The first gear stage of a stacker's drive needs its small gear, which sits on the end of the traction motor's shaft.

- Mating gear: 75 straight teeth, module 1.5, 20 degree pressure angle, 15 mm wide, case-hardened. The shafts are 72 mm apart.
- Motor shaft: 14 mm, made for a light press fit of 0.03 mm, with a 15 mm seat that ends at a shoulder, and a 5 × 5 key.
- Torque: 3.8 N m rated and 11.4 peak from the motor. A brake on the same shaft puts 16 N m through the teeth.
- Speed 3,000 rpm, both ways, in grease.
- It has to last as long as the truck; reaching it means opening the drive.
- 400 a year.

The centre distance settles the teeth: 2 × 72 / 1.5 - 75 = 21. The pitch diameter is 31.5 mm and the ratio 3.57.

Braking is the worst load. 16 N m at a radius of 15.75 mm is 1,016 N on the teeth. Over the full 15 mm width a tooth root bends at about 138 MPa, so strength is easily had. Wear decides the steel: 16MnCr5, hobbed soft and then case-hardened to match its partner. The teeth are thinned by 0.1 mm for backlash.

The keyway is broached 2.3 mm deep and centred under a tooth. From its corners to the tooth roots 4.2 mm remain, nearly three modules, so the rim holds under the press fit.

The bore is ground after hardening, since it centres the gear and sets the press fit. A 0.5 mm chamfer at the shoulder end leads the gear on to the shaft.

The model, in CadQuery:

```python
"""Motor pinion."""

import math
import cadquery as cq

LEAD_IN = 1
MODULE = 1.5
PINION_TEETH = 21
BACKLASH = 0.1
GEAR_W = 15
GEAR_BORE = 14


def cos(degrees):
    return math.cos(math.radians(degrees))


def involute_teeth(teeth, module=MODULE, angle=20, backlash=BACKLASH):
    """The outline of a spur gear, with a tooth on +x."""
    pitch = module * teeth / 2
    base, root, tip = pitch * cos(angle), pitch - 1.25 * module, pitch + module
    involute = lambda r: math.sqrt(max(r * r / base**2 - 1, 0)) - math.acos(min(base / r, 1))
    half = lambda r: (module * math.pi / 2 - backlash) / (2 * pitch) + involute(pitch) - involute(r)
    at = lambda r, angle: (r * math.cos(angle), r * math.sin(angle))
    outline = cq.Workplane("XY").moveTo(*at(root, -half(root)))
    for k in range(teeth):
        mid = 2 * math.pi * k / teeth
        if k:
            outline = outline.lineTo(*at(root, mid - half(root)))
        outline = (
            outline.threePointArc(at(pitch, mid - half(pitch)), at(tip, mid - half(tip)))
            .lineTo(*at(tip, mid + half(tip)))
            .threePointArc(at(pitch, mid + half(pitch)), at(root, mid + half(root)))
        )
    return outline.close()


KEYWAY = (5, GEAR_BORE / 2 + 2.3)  # DIN 6885, 5 x 5

result = (
    involute_teeth(PINION_TEETH)
    .extrude(GEAR_W)
    .faces(">Z")
    .workplane(origin=(0, 0, GEAR_W))
    .hole(GEAR_BORE)
    .edges(cq.selectors.NearestToPointSelector((0, 0, GEAR_W)))
    .chamfer(LEAD_IN / 2)
    .cut(cq.Workplane("XY").box(KEYWAY[1], KEYWAY[0], GEAR_W, centered=(False, True, False)))
)
```
